Four small screw drives lie side by side in a prosthetic hand. This plate holds their finger ends. x is across the hand from its middle toward the thumb, z its height.

1. Screws: axes at x ±6.5 and ±19.5, z 6.5, each in a 3 x 7 x 3 mm ball bearing. Thrust is taken elsewhere.
2. Guide rods: 2 mm, 6.3 above each screw.
3. Lengthwise room between the screws' shoulders and their clips: 4.8 mm.
4. Motors below reach z 1.5.
5. Tendons, 0.8 mm, pass at x 24.4, 11.4, -14.6 and -24.4, z 3.3 with the hand open, and lean up to 2.5 mm sideways as it shuts.
6. A 2 mm tendon sheath ends here at x -1.6, z 3.9, on the finger side, and pushes with up to 150 N.
7. Rests on posts at z 2, with vertical M2 screws at x ±30.3.
8. Carries a circuit board at z 15 (M2 at x 0) and a cover at z 18.5 (M2 at x ±14.3).
9. Quantity: 300 a year.

Four bearings, four rods and a second plate have to line up, which a printed part would not hold. The plate is milled from 6061-T6, with every seat cut from the finger side in one set-up.

It is 4 mm thick. That fits the 4.8 mm between shoulders and clips, and leaves a 1 mm lip behind each 3 mm bearing. The seats are bored 0.012 mm under the bearing's size for a light press, and the rods slide into 2.05 mm holes.

The lower edge stays at z 2, clear of the motors, and is notched up to z 4.4 where tendons pass. With the hand open, that leaves 0.7 mm above each cord. In a fist the cord at x 11.4 leans on its notch's sloping side, where its wear is to be tested. A sharp edge where that side meets the finger face could cut the cord, so this notch's edge is rounded there to a 0.3 mm radius; that leaves 0.5 mm of metal beside the bearing seat. The sheath sits 2 mm deep on a shoulder with a 1.5 mm hole for its tendon.

Two horns, 4 mm wide, rise to the cover. Their M2 threads are tapped down from the top, with 1 mm of metal each side. Inside corners have a 1.1 mm radius for the cutter.

CAD program (OpenSCAD, mm):

```openscad
// Front plate. Its seats face the fingers, so x runs toward the little finger, against the brief's x. y is the brief's z, and z = 0 is the finger face.

$fn = 96;
eps = 0.01;

DRIVE_X = [19.5, 6.5, -6.5, -19.5];  // index, middle, thumb, ring
SCREW_Z = 6.5;
FRONT_Y = [52, 56];
PLATE_TOP = 15;
EAR_Z = [2, 7];
EAR_X = 30.3;
EAR_END = 32.6;
EAR_HOLE = 2.4;
CORNER_R = 1.1;
TAP_DEPTH = 4.8;
TAP_DRILL_DEPTH = 6.2;
FRONT_BEARING = [3, 7, 3];  // bore, outer diameter, width
ROD_D = 2;
ROD_RISE = 6.3;
ROD_PLAY = 0.05;
SEAT_PRESS = 0.012;
EYE_X = 4.9;
LINER_D = 2;
LINER_Z = 3.9;
NOTCH_Z = 4.4;  // top of the notches that the tendons pass the front plate in
BOARD_SCREW_X = 0;
HORN_W = 4;  // of the horns on which the cover is screwed
COVER_SCREW = [14.3, 18.5];  // x, top of the horn under it
CORD_R = 0.3;

thick = FRONT_Y[1] - FRONT_Y[0];
inner = COVER_SCREW[0] - HORN_W / 2;
outer = COVER_SCREW[0] + HORN_W / 2;
inner_notch = [[8.2, EAR_Z[0]], [10.5, NOTCH_Z], [15.5, NOTCH_Z], [17.8, EAR_Z[0]]];
outer_notch = [[21.2, EAR_Z[0]], [23.5, NOTCH_Z], [26.8, NOTCH_Z], [26.8, EAR_Z[0]]];

// A whole outline from its right half.
function mirrored(half) =
    concat(half, [for (i = [len(half) - 1 : -1 : 0]) [-half[i][0], half[i][1]]]);

// Right half of the plate's outline in x and z.
plate_outline = concat(inner_notch, outer_notch, [
    [EAR_END, EAR_Z[0]], [EAR_END, EAR_Z[1]], [26.6, EAR_Z[1]],
    [26.6, 11], [22.6, PLATE_TOP], [outer, PLATE_TOP],
    [outer, COVER_SCREW[1]], [inner, COVER_SCREW[1]], [inner, PLATE_TOP]
]);

// Tapped hole down from its mouth at z = 0.
module tapped_hole() {
    rotate_extrude()
        polygon([
            [0, eps], [1, eps], [1, -TAP_DEPTH], [0.8, -TAP_DEPTH],
            [0.8, -TAP_DRILL_DEPTH + 0.5], [0, -TAP_DRILL_DEPTH]
        ]);
}

// Places a hole in the plate's upper edge.
module on_edge(x, top) {
    translate([x, top, -thick / 2]) rotate([-90, 0, 0]) children();
}

module plate_blank() {
    difference() {
        // The inside corners are left round by the cutter.
        translate([0, 0, -thick])
            linear_extrude(thick)
                offset(r = -CORNER_R) offset(delta = CORNER_R)
                    polygon(mirrored(plate_outline));

        for (side = [-1, 1]) {
            on_edge(side * COVER_SCREW[0], COVER_SCREW[1]) tapped_hole();
            on_edge(side * EAR_X, EAR_Z[0] - 1)
                cylinder(d = EAR_HOLE, h = EAR_Z[1] - EAR_Z[0] + 2);
        }
        on_edge(BOARD_SCREW_X, PLATE_TOP) tapped_hole();
    }
}

// Through hole with a counterbore from the finger face.
module counterbore_hole(r, bore_r, depth) {
    translate([0, 0, -thick - 1]) cylinder(r = r, h = thick + 2);
    translate([0, 0, -depth]) cylinder(r = bore_r, h = depth + 1);
}

// Thin slice of the inner notch, grown by d and run out below the plate.
module notch_slice(d, z) {
    translate([0, 0, z])
        linear_extrude(0.001)
            offset(r = CORNER_R + d) offset(delta = -CORNER_R)
                polygon([
                    2 * inner_notch[0] - inner_notch[1],
                    inner_notch[1],
                    inner_notch[2],
                    2 * inner_notch[3] - inner_notch[2]
                ]);
}

// Rounds the finger-side edge of the inner notch.
module notch_rounding(r, steps = 12) {
    profile = concat(
        [[-eps, -r]],
        [for (i = [1 : steps]) let (a = 90 * i / steps) [r * (1 - cos(a)), r * (sin(a) - 1)]],
        [[r, eps]]
    );
    for (i = [0 : len(profile) - 2])
        hull() {
            notch_slice(profile[i][0], profile[i][1]);
            notch_slice(profile[i + 1][0], profile[i + 1][1]);
        }
}

difference() {
    plate_blank();

    // finger-side edge of the notch that the cord at the brief's x 11.4 leans on
    mirror([1, 0, 0]) notch_rounding(CORD_R);

    for (x = DRIVE_X) {
        translate([x, SCREW_Z, 0])
            counterbore_hole(2.75, (FRONT_BEARING[1] - SEAT_PRESS) / 2, FRONT_BEARING[2]);
        translate([x, SCREW_Z + ROD_RISE, -thick - 1])
            cylinder(d = ROD_D + ROD_PLAY, h = thick + 2);
    }

    // seat of the thumb tendon's sheath
    translate([-(DRIVE_X[2] + EYE_X), LINER_Z, 0])
        counterbore_hole(0.75, (LINER_D + 0.1) / 2, 2);
}
```
